Base of an optical encoder: it holds the light source, keeps dust off the glass disc and carries the circuit board. z = 0 is the motor bracket's face, inside a rim 48 across and 2.7 high.

Three M2 screws at radius 20 (90°, 210°, 330°) clamp board and holder to the bracket. Both must shift together by 0.45 each way first, for alignment.

The board, 46 across, lies at z = 10. It has two 1.5 locating holes at radius 16.3 (90° and 330°). The disc, 26 across, turns from z = 7 to 8 on a hub that is 10 across at the bottom and has a flange 13 across from z = 5.5 to 7. The mask's face is at z = 8.3, at x, y = (0, -11), and a camera must see the gap under it from the side.

The light source is a can 4.7 across and 4.8 high with a 5.4 rim, under the mask, its top at z = 6.3. Its two legs, 0.45 thick and 2.54 apart, bend outward below it and rise to the board at y = -18.

It gets up to about 90 °C. 50,000 a year.

One piece must place can, legs, board and dust wall, which suits a moulding. PBT-GF30 keeps its shape at 90 °C.

The floor is 47 mm across and 1.5 mm thick, so it can shift 0.45 mm inside the 48 mm rim. The screw holes are 2.9 mm for M2, and the hub's hole is 11.5 mm, for the same shift.

A round wall with a bore of about 28 mm surrounds the disc up to the board. Three webbed posts beside it carry the board at z = 10, and two pegs locate it.

The can enters from below until its rim meets the floor's level, z = 1.5. A socket up to z = 6 holds it upright. The bent legs lie in a slot in the underside, then rise through a post with two funnels, 1.7 mm narrowing to 0.7 mm, which aim them at the board's holes. The slot cuts through the whole floor, so it needs a roof. The post reaches 0.4 mm past the slot's end, and a rib 6.4 mm wide and 1 mm high joins socket and dust wall on the floor. With a post 0.8 mm shorter, the slot would run 0.4 mm past it, and without the rib it would bare two small corners between socket and dust wall; only the edges of the 0.5 mm blends would close it there, about 0.01 to 0.1 mm thin, which PBT-GF30 won't fill reliably.

Two notches, 2 mm wide and 2.8 mm deep, cut the wall level with the mask, for the camera. Straight notches wouldn't show it the gap from the side: the posts at 210° and 330° would stand in front of them from about y = -12.7 to -7.3 and hide their whole width, y = -12 to -10. Only a narrow slanting view past each post would be left. So each notch is turned 20° about the mask's centre, away from the hub; its view passes the post with 3 mm to spare.

CAD program (build123d, mm):

```python
"""Emitter holder."""

import math
from build123d import *

PLASTIC_DRAFT = 0.6
BLEND = 0.5  # inside corners of castings and mouldings
POST_R = 20
POST_ANGLES = (90, 210, 330)
DISC_D = 26
TRACK_R = 11
HOLDER_D, HOLDER_T, HOLDER_H, HOLDER_BORE = 47, 1.5, 10, 11.5
TRIM_HOLE = 2.9  # holder and board shift together by 0.45 each way on their M2 screws, to align the mask
DUST_WALL_BORE, DUST_WALL_T, POST_D = 28, 1.4, 5.6
SIGHT_W, SIGHT_DEPTH, SIGHT_TURN = 2, 2.8, 20  # a camera sees the gap between disc and mask through two notches, turned away from the hub to look past the screw posts
PEG_D = 1.4
PEG_H = 3
PEG_ANGLES = (90, 330)
PEG_R = 16.3
EMITTER_D = 4.7
EMITTER_SOCKET_D, EMITTER_SOCKET_H, LEAD_SLOT_W = 7.2, 6, 5.8
EMITTER_LEG_PITCH = 2.54
EMITTER_LEG_R = 18
LEG_POST_SIZE, LEG_POST_END, LEG_FUNNEL_D, LEG_FUNNEL_END_D = (6.4, 6.8), 20.5, 1.7, 0.7  # the post roofs the leg slot and reaches 0.4 past its end
SLOT_RIB_H = 1  # roofs the slot's corners between socket and dust wall
ON_BASE = (Align.CENTER, Align.CENTER, Align.MIN)
HANGING = (Align.CENTER, Align.CENTER, Align.MAX)


def tan(degrees):
    return math.tan(math.radians(degrees))


def polar(r, degrees):
    return r * math.cos(math.radians(degrees)), r * math.sin(math.radians(degrees))


def level(z):
    return Plane.XY.offset(z)


POST_SPOTS = [polar(POST_R, a) for a in POST_ANGLES]
PEG_SPOTS = [polar(PEG_R, a) for a in PEG_ANGLES]
EMITTER_LEG_SPOTS = [(x, -EMITTER_LEG_R) for x in (-EMITTER_LEG_PITCH / 2, EMITTER_LEG_PITCH / 2)]


def holder_front_cores():
    """The emitter's bore, and the slot and funnels for its legs."""
    with BuildPart() as slot:
        with BuildSketch(), Locations((0, -(TRACK_R + EMITTER_LEG_R) / 2 + 0.4)):
            RectangleRounded(LEAD_SLOT_W, EMITTER_LEG_R - TRACK_R + LEAD_SLOT_W - 0.8, LEAD_SLOT_W / 2 - 0.1)
        extrude(amount=HOLDER_T, taper=1)
        with Locations((0, -TRACK_R)):
            Cone(EMITTER_D / 2 + 0.09, EMITTER_D / 2 + 0.02, EMITTER_SOCKET_H, align=ON_BASE)
        with Locations(level(HOLDER_T)), Locations(*EMITTER_LEG_SPOTS):
            Cone(LEG_FUNNEL_D / 2, LEG_FUNNEL_END_D / 2, HOLDER_H - HOLDER_T, align=ON_BASE)
    return slot.part


with BuildPart() as holder:
    with BuildSketch():
        Circle(HOLDER_D / 2)
    extrude(amount=HOLDER_T, taper=1)
    # Dust wall, with a webbed post for each screw and a post that guides the emitter's legs
    lean = HOLDER_H * tan(PLASTIC_DRAFT)
    Cone(DUST_WALL_BORE / 2 + DUST_WALL_T + 0.2, DUST_WALL_BORE / 2 + DUST_WALL_T + 0.2 - lean, HOLDER_H, align=ON_BASE)
    with Locations(*POST_SPOTS):
        Cone(POST_D / 2, POST_D / 2 - lean, HOLDER_H, align=ON_BASE)
    with BuildSketch(), PolarLocations(POST_R, len(POST_ANGLES), POST_ANGLES[0]):
        Rectangle(POST_D, 1.8, align=(Align.MAX, Align.CENTER))
    extrude(amount=HOLDER_H, taper=PLASTIC_DRAFT)
    with BuildSketch(), Locations((0, -LEG_POST_END)):
        RectangleRounded(*LEG_POST_SIZE, 1, align=(Align.CENTER, Align.MIN))
    extrude(amount=HOLDER_H, taper=PLASTIC_DRAFT)
    with BuildSketch(level(HOLDER_H)):
        Circle(DUST_WALL_BORE / 2 + 0.1)
    extrude(amount=HOLDER_T - HOLDER_H, taper=PLASTIC_DRAFT, mode=Mode.SUBTRACT)
    with BuildSketch(level(HOLDER_T)), Locations((0, -TRACK_R)):
        Circle(EMITTER_SOCKET_D / 2)
    extrude(amount=EMITTER_SOCKET_H - HOLDER_T, taper=1)
    fillet(holder.faces().filter_by_position(Axis.Z, HOLDER_T - 0.01, HOLDER_T + 0.01).edges().filter_by(lambda e: e.is_interior), BLEND)
    # The rib from the socket into the dust wall
    with BuildSketch(), Locations((0, -TRACK_R)):
        Rectangle(LEG_POST_SIZE[0], (DUST_WALL_BORE + DUST_WALL_T) / 2 - TRACK_R, align=(Align.CENTER, Align.MAX))
    extrude(amount=HOLDER_T + SLOT_RIB_H, taper=PLASTIC_DRAFT)
    with Locations(level(HOLDER_H)), Locations(*PEG_SPOTS):
        Cone(PEG_D / 2, PEG_D / 2 - 0.1, PEG_H, align=ON_BASE)
    add(holder_front_cores(), mode=Mode.SUBTRACT)
    with Locations(*POST_SPOTS):
        Cone(TRIM_HOLE / 2, TRIM_HOLE / 2 + 0.1, HOLDER_H, align=ON_BASE, mode=Mode.SUBTRACT)
    with Locations(*[Pos(0, -TRACK_R, HOLDER_H) * Rot(Z=turn) * Pos(X=DISC_D / 4) for turn in (-SIGHT_TURN, 180 + SIGHT_TURN)]):
        Box(DISC_D / 2, SIGHT_W, SIGHT_DEPTH, align=HANGING, mode=Mode.SUBTRACT)
    Cone(HOLDER_BORE / 2, HOLDER_BORE / 2 + 0.05, HOLDER_T, align=ON_BASE, mode=Mode.SUBTRACT)

result = holder.part
```
